Please design the bracket that carries a robot's skirt at each side of its top deck; 240 a year. Zero is the deck's upper face, at the outer side of a tab bent down from it; x runs outward.

- The tab is 110 mm wide and 28 mm deep. It stands in a notch 118 mm wide; past both ends of it the deck runs on to x = 25. It has M5 nuts on its inner side, 18 mm down and 70 mm apart.
- The skirt's ring, 8 mm thick, lies on a 4 mm pad. M5 x 20 screws, on washers 0.5 mm thick, come down through both at x = -22, 70 mm apart. The deck has 9 mm holes below them.
- A cover's flange, up to 4 mm thick, slides in between deck and ring, from x = 10 outward. It wants at least 8 mm of height.

The skirt is lowered over the mast with its brackets on, so the last screws must go in from outside. Each side carries 20 N of weight and up to 80 N of sideways push.

An angle answers both directions: a foot on the deck for the weight, and a leg outside the tab for screws that can be reached. It is laser-cut from S235 and bent once, then zinc-plated.

The loads are small, so thread and slot settle the thickness. At 4.76 mm the foot holds about six turns of an M5 thread. With the pad it lifts the ring 8.8 mm off the deck, enough for the flange. The ring screws stick out 2.7 mm below, into the deck's holes.

The leg starts 0.2 mm outside the tab, ends at x = 5, and so stays clear of the sliding cover. Its holes are 6.6 mm for M5 screws. With that play the foot settles on the deck first, and the deck sets the skirt's height. The bracket is as wide as the tab, 110 mm, with corners rounded to 5 mm.

The model, in build123d:

```python
"""Hem bracket. Here x = 0 is the leg's inner side, 0.2 outside the brief's zero; TAB_X, HEM_X and HEM_SCREW_X count from the robot's middle."""

from build123d import *

PLATE = 4.76
CLEAR = {3: 3.4, 4: 4.5, 5: 5.5, 6: 6.6, 8: 9}  # clearance holes, ISO 273
TAB_X = 185
TAB_W = 110
TAB_DROP = 28
TAB_PITCH = 70
TAB_SCREW_DROP = 18
HEM_X = TAB_X + 0.2
HEM_FOOT = 35
HEM_SCREW_X = 163
UP = (0, 0, 1)
RIGHT = (1, 0, 0)
SIDES = (1, -1)  # both ways along y


def at(point, way=UP, across=None):
    """A place whose z points that way."""
    return (Plane(point, across, way) if across else Plane(origin=point, z_dir=way)).location


def sheet_section(thickness, *points):
    """The section of a bent sheet whose middle runs through the points, with its corners bent at a radius of one thickness."""
    path = [Vector(*p) for p in points]
    ways = [(b - a).normalized() for a, b in zip(path, path[1:])]
    lefts = [Vector(-w.Y, w.X) * (thickness / 2) for w in ways]
    shifts = [lefts[0], *((a + b) / (1 + a.normalized().dot(b.normalized())) for a, b in zip(lefts, lefts[1:])), lefts[-1]]
    with BuildSketch() as section:
        with BuildLine():
            Polyline(*(p + s for p, s in zip(path, shifts)), *[p - s for p, s in zip(path, shifts)][::-1], close=True)
        make_face()
        for p, s, a, b in zip(path[1:], shifts[1:], ways, ways[1:]):
            inside = s * a.cross(b).Z
            fillet(section.vertices().sort_by_distance(p + inside)[0], thickness)
            fillet(section.vertices().sort_by_distance(p - inside)[0], 2 * thickness)
    return section.sketch


with BuildPart() as bracket:
    with BuildSketch(Plane.XZ):
        add(sheet_section(PLATE, (-HEM_FOOT, PLATE / 2), (PLATE / 2, PLATE / 2), (PLATE / 2, -TAB_DROP)))
    extrude(amount=TAB_W / 2, both=True)
    fillet(bracket.edges().filter_by(Axis.X).group_by(Axis.Z)[0] + bracket.edges().filter_by(Axis.Z).group_by(Axis.X)[0], 5)
    with Locations(*[(HEM_SCREW_X - HEM_X, s * TAB_PITCH / 2) for s in SIDES]):
        Hole(2.5)
    with Locations(*[at((0, s * TAB_PITCH / 2, -TAB_SCREW_DROP), RIGHT) for s in SIDES]):
        Hole(CLEAR[6] / 2)

result = bracket.part
```
